- Ties the left and right lift cranks of a pallet truck, so that both forks rise together.
- Zero: the truck's middle; mm.
- Each crank is a pair of 12 mm S355 plates. The four plates lie at 224.5 to 236.5 and 263.5 to 275.5 on either side. They are welded to the part, and their holes are cut to suit.
- A load off centre makes one crank pull harder than the other: allow 300 N·m of twist between them.
- A rod pushes on each crank at a lever of 40. A 1 mm error between the rods shows as about 4 mm at a fork's tip.
- The battery bay's floor comes down to 52 above the part's axis.
- Quantity: 300 a year.

Stiffness against twist matters more than strength here, so the part is a round tube: Ø40 with a 5 mm wall, in S355 like the plates around it.

At 300 N·m the shear stress is 300,000 x 20 / 171,800 = 35 MPa. Over the 449 between the inner plates the tube twists by about 0.6°. On a rod lever of 40 that is 0.4 mm, or some 1.6 mm at the fork's tip. A Ø30 tube with the same wall would give over 4 mm.

The radius of 20 leaves 32 under the bay's floor at its lowest. The tube is sawn to 567, so it stands 8 proud of the outer plates on each side, which gives a shelf for the outer weld. It needs no machining.

The model, in build123d:

```python
"""Cross tube, drawn upright: z runs along its axis, which lies across the truck. Zero is the truck's middle."""

from build123d import *

FORK_X = 250
CLEVIS = (13.5, 25.5)  # the two plates on either side of a 25 wide eye
CRANK_TUBE = 40
CROSS_HALF = FORK_X + CLEVIS[1] + 8
CUT = Mode.SUBTRACT


def both(half):
    return -half, half


def across(axis, at):
    return {"X": Plane.YZ.offset(at), "Y": Plane.XZ.offset(-at), "Z": Plane.XY.offset(at)}[axis]


def pegs(d, centres, axis, span, mode=Mode.ADD):
    with Locations(*[across(axis, sum(span) / 2).location * Pos(u, v) for u, v in centres]):
        Cylinder(d / 2, abs(span[1] - span[0]), mode=mode)


def holes(d, centres, axis, span):
    pegs(d, centres, axis, span, CUT)


outside = CRANK_TUBE
wall = 5
span = both(CROSS_HALF)

with BuildPart() as length:
    pegs(outside, [(0, 0)], "Z", span)
    holes(outside - 2 * wall, [(0, 0)], "Z", span)

result = length.part
```
